A 22 mm torch lead and two 9 mm motor leads, together 36 mm across, run through the hollow drive of a robot's forearm. They need a fixed lining, because the drive's inside spins at up to 2,500 rpm.

Measure forward from the rear face of a steel cover, 3 mm thick. The cover has a 44.5 mm hole on the axis and three M3 threads on a 55 mm circle; round them, a bracket leaves 70 mm free. The spinning bore is 46 mm and runs from 129 to 208 mm. From 209 to 219 mm a brass ring in the forearm, 44.3 mm inside, can carry the front end. That ring turns ±180 degrees about the lining at 300 degrees/s, and the leads twist with it. The lining must come out to the rear for cable work. 5 to 40 °C, 400 a year.

Leads twist inside this tube and a brass ring turns on it, both without oil. Acetal slides well on either, so the part is turned from acetal tube.

The brass ring and the spinning bore fix the outside at 44 mm: 0.15 mm of play a side in the ring, and 1 mm to the drive. A 2 mm wall leaves a 40 mm passage for the 36 mm of leads.

It reaches 219 mm forward, to the front of the ring, so it is supported at both ends. Only the rear is fixed, by a 66 mm flange, 3 mm thick, with three 3.4 mm holes. The front can slide, which it must: acetal grows about 0.7 mm over that length for 30 °C.

The rear mouth flares from 40 to 44 mm so that the leads don't bend over an edge, and a small chamfer at the front helps the tube into the ring.

The front mouth's inner edge is rounded to a radius of 1 mm. The leads spread out over it and sweep round it as the forearm turns, and a square edge would chafe them. 0.5 mm of the end face is left beside the chamfer.

The part in OpenSCAD (millimetres):

```openscad
// J4 tube. z = 0 is the rear face of the cover; forward is -Z, and the flange lies on the +Z side.

$fn = 96;
eps = 0.01;

CLEAR_M3 = 3.4;

PASSAGE_D = 40;
MOUTH_R = 1;  // on the front mouth's inner edge, which the leads sweep round
J4_TUBE_L = 219;
J4_TUBE_PCD = 55;
J4_TUBE_SPOTS = 3;
FLANGE_T = 3;

// The half section, from (radius, height) points.
module profile() {
    mouth = [for (a = [180 : 7.5 : 270])
        [PASSAGE_D / 2 + MOUTH_R + MOUTH_R * cos(a), -J4_TUBE_L + MOUTH_R + MOUTH_R * sin(a)]];

    polygon(concat(mouth, [
        [43 / 2, -J4_TUBE_L],
        [44 / 2, 0.5 - J4_TUBE_L],
        [44 / 2, 0],
        [66 / 2, 0],
        [66 / 2, FLANGE_T],
        [PASSAGE_D / 2 + 2, FLANGE_T],
        [PASSAGE_D / 2, 1]
    ]));
}

module flange_holes() {
    for (k = [0 : J4_TUBE_SPOTS - 1])
        rotate([0, 0, 90 + k * 360 / J4_TUBE_SPOTS])
            translate([J4_TUBE_PCD / 2, 0, -eps])
                cylinder(d = CLEAR_M3, h = FLANGE_T + 2 * eps);
}

difference() {
    rotate_extrude() profile();
    flange_holes();
}
```
